- Guides a sprung foot that slides 38 mm up and down on two parallel stainless rods, beneath a moulded nylon carriage. Each rod has one of these bearings in the carriage's lower shelf.
- Shelf: 4 mm thick at its root, thinned by draft to 3.7 mm at the guiding rod, with a reamed 6 mm hole for each bearing.
- Rods: 2.99 mm for the one that guides, 2.92 mm for the one that only stops rotation. They stand 14.9 mm apart, and both take the same bearing.
- On the guiding rod a clip, 6 mm across, comes to rest 1 mm above the shelf, pressed down by a 4.3 N spring.
- At the end of its stroke the foot comes up against the shelf's underside.
- Side load about 3 N. No lubricant.
- Two per product, 4,000 a year.

A bore in the nylon itself would creep and wear, and 0.1 mm matters here. A small brass bearing runs dry on stainless at 3 N, and C360 can be turned, knurled, reamed and parted in one chucking.

One bore has to suit both rods. At 3.03 mm it leaves 0.04 mm on the guiding rod. The thinner rod gets 0.11 mm, so a small error in the rods' spacing doesn't make the pair bind.

The knurled seat measures 6.04 mm and bites into the 6 mm hole. It is 3.6 mm long, a little less than the shelf, so the foot meets nylon and not the bearing, and can't push it out.

On top is a flange, 8 mm across and 1 mm thick. The clip lands on it, and its load presses the bearing further into its seat. The lower mouth has a 0.3 mm chamfer, where the rod comes in.

CAD program (CadQuery, mm):

```python
"""Support bearing."""

import cadquery as cq

SHELF_T = 4
SUPPORT_BORE = 3.03

SUPPORT_BUSH_D = 6
BEARING_L, BEARING_LIP, BEARING_FLANGE_T = SHELF_T - 0.4, 1, 1


def rod_bearing(seat_d, *end):
    """A flanged bearing with a knurled seat; end: the corners from the bore's lower mouth out to the seat."""
    r, flange, hole = seat_d / 2 + 0.02, seat_d / 2 + BEARING_LIP, SUPPORT_BORE / 2
    return (
        cq.Workplane("XZ")
        .polyline([
            *end,
            (r - 0.3, -BEARING_L),
            (r, 0.3 - BEARING_L),
            (r, 0),
            (flange, 0),
            (flange, BEARING_FLANGE_T),
            (hole, BEARING_FLANGE_T),
        ])
        .close()
        .revolve(360, (0, 0, 0), (0, 1, 0))
    )


def make_support_bearing():
    hole = SUPPORT_BORE / 2
    return rod_bearing(SUPPORT_BUSH_D, (hole, 0.3 - BEARING_L), (hole + 0.3, -BEARING_L))


result = make_support_bearing()
```
